Between a robot's upper arm and its elbow sits one piece that joins four plates. All their screws lie in one plane, square to the arm; measure from the arm's axis in that plane.

- Front and rear arm plates stand 54 mm apart. Each has M3 clearance holes at -18, 0 and 18 mm across the arm.
- Two elbow plates stand 110 mm apart, left and right. Each has M3 clearance holes at ±7 and ±21 mm, front to back.
- The elbow plate on the driven side also has 3.02 mm dowel holes at ±14 mm.
- The elbow axis runs parallel to the 110 mm direction, 54 mm below the plane and 30 mm ahead of the arm's axis.
- The driven plate brings in up to 45 N m about that axis; the other only guides.
- A servo's case ends 23 mm above the plane, and a stub on it, 15 mm across, ends 17 mm above the plane.
- A 7 mm cable runs from that servo down to the elbow. It crosses the plane 31 mm from the arm's axis, toward the driven side.
- Keep it light, as the shoulder carries it. 40 a year.

The two elbow plates must stand parallel, or the elbow's bearings bind. So I mill this piece from 6061 instead of only cutting it out. It measures 54 x 110 x 7.94 mm, and all four edges are tapped M3.

Four screws on the driven end hold 4 × 3.1 kN × 0.15 × 14 mm = 26 N m by friction. The peak is 45 N m, so that end gets two 3 mm dowels. The guiding end carries no torque and has none.

A window of 26 x 76 mm takes out about 40 g and lets the cable through, with 3.5 mm to spare at the window's end. It leaves rails 14 mm wide and ends 17 mm deep, enough for threads drilled 9.5 mm deep. Between arm plates and window end, each rail carries 45 N m / 40 mm = 1.1 kN over 20 mm. That is 22.5 N m on 147 mm³, or 153 MPa, against a yield strength of about 276.

The part in FreeCAD (millimetres):

```python
"""Elbow bridge. x runs front to back and y across the arm, with the driven end at +y.
z = 0 is the lower face, 3.97 mm below the plane of the screws."""

import FreeCAD as App
import Part
from FreeCAD import Vector

T8 = 7.94
PITCH = {3: 0.5}
TAP_DRILL = {3: 2.5}
TAP_DEPTH = 8.5
PRESS = 0.02  # off a hole that grips a bought pin or ring
DOWEL = 3
DOWEL_IN = 5.5
REAM_SHORT = 0.5
SIDE = 54
LENGTH = 108
ROW = 18
HALF = SIDE / 2
IDLER_GAP = 2
X = Vector(1, 0, 0)
Y = Vector(0, 1, 0)


def both(*sizes):
    return [sign * size for size in sizes for sign in (-1, 1)]


def oblong(x0, x1, y0, y1, height, radius=2):
    """An upright block from z = 0 with rounded corners."""
    block = Part.makeBox(x1 - x0, y1 - y0, height, Vector(x0, y0, 0))
    return block.makeFillet(radius, [e for e in block.Edges if e.BoundBox.ZLength > height / 2])


def drill(shape, points, out, d, depth):
    """Holes into a face whose normal is out."""
    for p in points:
        shape = shape.cut(Part.makeCylinder(d / 2, depth, p, -out))
    return shape


def tap(shape, points, out, d=3):
    shape = drill(shape, points, out, d, TAP_DEPTH)
    return drill(shape, points, out, TAP_DRILL[d], TAP_DEPTH + 2 * PITCH[d])


def dowel_holes(shape, points, out, d=DOWEL - PRESS, depth=DOWEL_IN):
    drilled = round(d) - 0.2
    shape = drill(shape, points, out, d, depth)
    shape = drill(shape, points, out, drilled, depth + REAM_SHORT)
    for p in points:  # the drill's point
        shape = shape.cut(Part.makeCone(drilled / 2, 0, 0.3 * drilled, p - out * (depth + REAM_SHORT), -out))
    return shape


END_ROW = both(7, 21)
BRIDGE_DOWELS = both(14)
ELBOW_FACE = (LENGTH + IDLER_GAP) / 2
ARM_BRIDGE_HOLES = (-ROW, 0, ROW)

bridge = Part.makeBox(2 * HALF, 2 * ELBOW_FACE, T8, Vector(-HALF, -ELBOW_FACE, 0))
bridge = bridge.cut(oblong(-13, 13, -38, 38, T8, 8))
for sign in both(1):
    bridge = tap(bridge, [Vector(sign * HALF, y, T8 / 2) for y in ARM_BRIDGE_HOLES], X * sign)
for sign in both(1):
    bridge = tap(bridge, [Vector(x, sign * ELBOW_FACE, T8 / 2) for x in END_ROW], Y * sign)
bridge = dowel_holes(bridge, [Vector(x, ELBOW_FACE, T8 / 2) for x in BRIDGE_DOWELS], Y)

result = bridge
Part.show(result)
```
